This piece closes the base of a 50 mm bore hydraulic cylinder and joins it to its pivot eye. Distances are from the pivot axis, along the cylinder.

- Eye: a steel sleeve, 60 mm outside and 72 mm long, lying across; welded on.
- Barrel: 50 mm bore, 62 mm outside, its end at 40 mm. The outer edge is bevelled down to 52 mm for a full-depth weld.
- Oil enters through a 7 mm hole in the barrel's side at 57 mm, square to the pivot.
- The piston must stop with its face at 67 mm. Its 30 mm hexagon nut and rod end stick out 25 mm further.
- Pressure 250 bar. The piston may arrive with 31 kN behind it.

Weld spatter must not reach the bore. 240 a year.

One turned piece of S355 closes the end, backs the weld and stops the piston. S355 welds to both barrel and eye.

A skirt of 49.9 mm slides into the bore and ends at 67 mm, where its rim meets the piston. Inside, a 37 mm recess down to 40 mm leaves 2 mm beyond the rod end. The rim's contact ring is about 720 mm², so 31 kN gives 43 MPa. The skirt also shields the bore from spatter.

A 52 mm step sets a 2 mm root gap, and a bevel matching the barrel's completes the V. With the full 49 kN on a 6 mm wall, the weld sees 47 MPa.

The skirt covers the oil hole, so a 10 mm hole is drilled across it at 57 mm. It goes through both walls, and the cap fits either way round.

A 48 mm neck is milled to the eye's 60 mm curve. At least 10 mm of steel remains between eye and recess.

CAD program (FreeCAD, mm):

```python
"""End cap. About the base pin: its neck is coped to the eye. Its skirt backs the weld, passes the oil and stops the piston."""

import FreeCAD as App
import Part
from FreeCAD import Vector

EDGE = 1  # lead-in chamfers
BARREL_D = 62
BORE = 50
EYE_D = 60
BASE_EYE_L = 72
BARREL_START = 40
ROOT_D, ROOT_GAP, WELD_BEVEL = 52, 2, 3  # a 60 degree V for the cap's weld, which fills it; the root run melts the last 1 mm of the wall
CAP_START, CAP_NECK_D, CAP_NECK_END, CAP_CONE_END = 20, 48, 31, 34
CAP_FLOOR, CAP_RIM, CAP_RECESS_D, CAP_WAY = 40, 67, 37, 10  # the piston's face lands on the rim, with its nut free in the recess
SLIDE = 0.1
CAP_PORT_AT = 57


def half_section(*corners):
    """The half section of a round piece, from corners (diameter, z)."""
    points = [Vector(d / 2, 0, z) for d, z in corners]
    return Part.Face(Part.makePolygon(points + points[:1]))


root = BARREL_START - ROOT_GAP
section = half_section((0, CAP_START), (CAP_NECK_D, CAP_START), (CAP_NECK_D, CAP_NECK_END), (BARREL_D, CAP_CONE_END), (BARREL_D, root - WELD_BEVEL), (ROOT_D, root),
                       (ROOT_D, BARREL_START), (BORE - SLIDE, BARREL_START), (BORE - SLIDE, CAP_RIM), (CAP_RECESS_D, CAP_RIM), (CAP_RECESS_D, CAP_FLOOR), (0, CAP_FLOOR))
part = section.revolve(Vector(0, 0, 0), Vector(0, 0, 1), 360)
part = part.makeChamfer(EDGE / 2, [e for e in part.Edges if abs(e.CenterOfMass.z - CAP_RIM) < 1e-4])
eye = Part.makeCylinder(EYE_D / 2, BASE_EYE_L, Vector(0, -BASE_EYE_L / 2, 0), Vector(0, 1, 0))
port = Part.makeCylinder(CAP_WAY / 2, BARREL_D, Vector(-BARREL_D / 2, 0, CAP_PORT_AT), Vector(1, 0, 0))

result = part.cut(eye).cut(port)
Part.show(result)
```
